The base of our robot is clad in 3 mm ABS skirts. Where the left side skirt meets the removable front one, the two edges must lie flush, and the front one must come off with a screwdriver. Please design the joining piece behind that seam. It stays on the side skirt.

From the robot's centre on the floor: the seam runs upright, 118 mm ahead, with a 0.6 mm gap. The skirts' outside there leans in from 290 mm beside the centre at 45 mm high to 251 mm at 230 mm high. The skirts run from 25 to 289 mm high; a deck plate lies inside them at 278. The front skirt has 3.4 mm screw holes 9 mm ahead of the seam, at 50, 140 and 230 mm high.

It sees only knocks from feet and bags. The same seam recurs diagonally opposite, turned half round: 100 pieces a year.

Both skirts are formed sheet, floppy at a free edge, and they curve two ways. A strip that follows their inside holds them to one line. Printed in PA12 it gets that surface without a tool, and one shape serves both corners.

The strip reaches 18 mm under each skirt and is about 2.5 mm thick. One half is bonded to the side skirt, and the front skirt lies on the other. It runs from 30 to 274 mm high, which keeps it above the skirts' lower edge and 4 mm under the deck plate.

A rib 5 mm wide stands 7 mm inward along the seam and stiffens the long strip against a kick.

Three 9 mm bosses take 2.9 x 13 mm tapping screws. They reach 13 mm in from the outside, so the thread has about 10 mm of nylon behind the skirt, where the bare strip would give 2.5.

The model, in CadQuery:

```python
"""Left skirt lap. Turned half round, it serves the right rear seam too."""

import math
import cadquery as cq

BOND = 0.1  # with PAD_T, sets how far behind the skirts the strip's inner face lies
SNUG = 0.03  # between the strip and both skirts, the bonded one and the screwed one
BASE_HALF = 292  # its foot fills out to a rounded square, so that the castors stand far apart
BASE_ROWS = [(5, BASE_HALF - 1, 4), (45, BASE_HALF, 4), (140, 277, 3.1), (220, 266, 2.6), (305, 252, 2.45)]
SKIRT_LOW = 25
SKIRT_SPLIT = 118  # the upright seams lie this far before and behind the axle
SKIRT_WALL = 3


def sin(degrees):
    return math.sin(math.radians(degrees))


def cos(degrees):
    return math.cos(math.radians(degrees))


def steps(start, end, count):
    return [start + (end - start) * k / count for k in range(count + 1)]


def blend(rows, at):
    """The other columns of rows where the first is at, on curves that don't overshoot."""
    k = min(max(sum(row[0] <= at for row in rows) - 1, 0), len(rows) - 2)
    rates = [[(v - u) / (b[0] - a[0]) for u, v in zip(a, b)] for a, b in zip(rows, rows[1:])]
    slopes = [rates[0], *([2 * p * q / (p + q) if p * q > 0 else 0 for p, q in zip(a, b)] for a, b in zip(rates, rates[1:])), rates[-1]]
    h = rows[k + 1][0] - rows[k][0]
    t = (at - rows[k][0]) / h
    return [(1 + 2 * t) * (1 - t) ** 2 * a + t * (1 - t) ** 2 * h * p + t * t * (3 - 2 * t) * b + t * t * (t - 1) * h * q
            for a, b, p, q in zip(rows[k], rows[k + 1], slopes[k], slopes[k + 1])][1:]


def oval(turn, full):
    """A point of the unit outline of that fullness."""
    reach = (abs(cos(turn)) ** full + abs(sin(turn)) ** full) ** (-1 / full)
    return reach * cos(turn), reach * sin(turn)


def outward(skin, turn, level):
    """The normal of a skin, which is a function of the turn round it and the level along it."""
    return (skin(turn + 0.1, level) - skin(turn - 0.1, level)).cross(skin(turn, level + 0.01) - skin(turn, level - 0.01)).normalized()


def hull(skin, levels, depth=0, count=48):
    """The solid inside a skin, or inside the surface that lies that deep under it."""
    rings = [[skin(turn, level) - outward(skin, turn, level) * depth for turn in steps(0, 360, count)[:-1]] for level in levels]
    for ring in (rings[0], rings[-1]):  # the two ends are flat
        middle = sum(ring, cq.Vector()) * (1 / count)
        normal = sum(((a - middle).cross(b - middle) for a, b in zip(ring, ring[1:] + ring[:1])), cq.Vector()).normalized()
        ring[:] = [p - normal * (p - middle).dot(normal) for p in ring]
    wires = [cq.Wire.assembleEdges([cq.Edge.makeSpline(ring, periodic=True, parameters=list(range(count + 1)))]) for ring in rings]
    return cq.Workplane(obj=cq.Solid.makeLoft(wires))


def base_skin(turn, z):
    half, full = blend(BASE_ROWS, z)
    x, y = oval(turn, full)
    return cq.Vector(half * x, half * y, z)


def base_body(depth=0):
    return hull(base_skin, steps(8, 302, 10), depth)


PILOT = {2.9: 2.2, 3.5: 2.7}  # for thread-forming screws
DECK_PLATE_Z = 278


def head_seat(body, skin, turn, level):
    """The plane on which a screw's head bears on that body."""
    origin, normal = skin(turn, level), outward(skin, turn, level)
    inside = cq.Edge.makeLine(origin - normal * 10, origin + normal * 10).intersect(body.val())
    height = max((vertex.Center() - origin).dot(normal) for vertex in inside.Vertices())
    return cq.Plane(origin + normal * height, cq.Vector(0, 0, 1).cross(normal), normal)


def skirt_seat(body, turn, beside, z):
    """For a screw in the base, that far beside the middle of the face at that turn."""
    half, full = blend(BASE_ROWS, z)
    return head_seat(body, base_skin, turn + math.degrees(math.atan2(beside, (half ** full - abs(beside) ** full) ** (1 / full))), z)


LAP, LAP_RIB = 18, 5  # the strips behind the seams reach this far under each shell, and have a rib this wide
BASE = base_body()
SKIRT_SEAM_SEATS = [skirt_seat(BASE, 0, -(SKIRT_SPLIT + LAP / 2), z) for z in (50, 140, 230)]
PAD_T = 2.5
BOSS_D = 9


def seam_block(width, low, high):
    """A box across the seam, between those heights."""
    return cq.Workplane("XY", origin=(100, -SKIRT_SPLIT, low)).box(200, width, high - low, centered=(False, True, False))


def seam_lap(low, high, rib_deep):
    """Bonded behind one shell's edge; the next shell lies on it, and is screwed to its bosses."""
    inner = base_body(SKIRT_WALL + BOND + PAD_T)
    rib = base_body(SKIRT_WALL + 1).intersect(seam_block(LAP_RIB, low + 2, high - 2)).cut(inner.translate((-rib_deep, 0, 0)))
    pad = base_body(SKIRT_WALL + SNUG).intersect(seam_block(2 * LAP, low, high)).cut(inner)
    lap = rib.union(pad)
    for place in SKIRT_SEAM_SEATS:
        lap = lap.union(cq.Workplane(place).workplane(offset=-13).circle(BOSS_D / 2).extrude(13 - SKIRT_WALL - 1))
    for place in SKIRT_SEAM_SEATS:
        lap = lap.cut(cq.Workplane(place).workplane(offset=-13).circle(PILOT[2.9] / 2).extrude(13))
    return lap


result = seam_lap(SKIRT_LOW + 5, DECK_PLATE_Z - 4, 7)
```
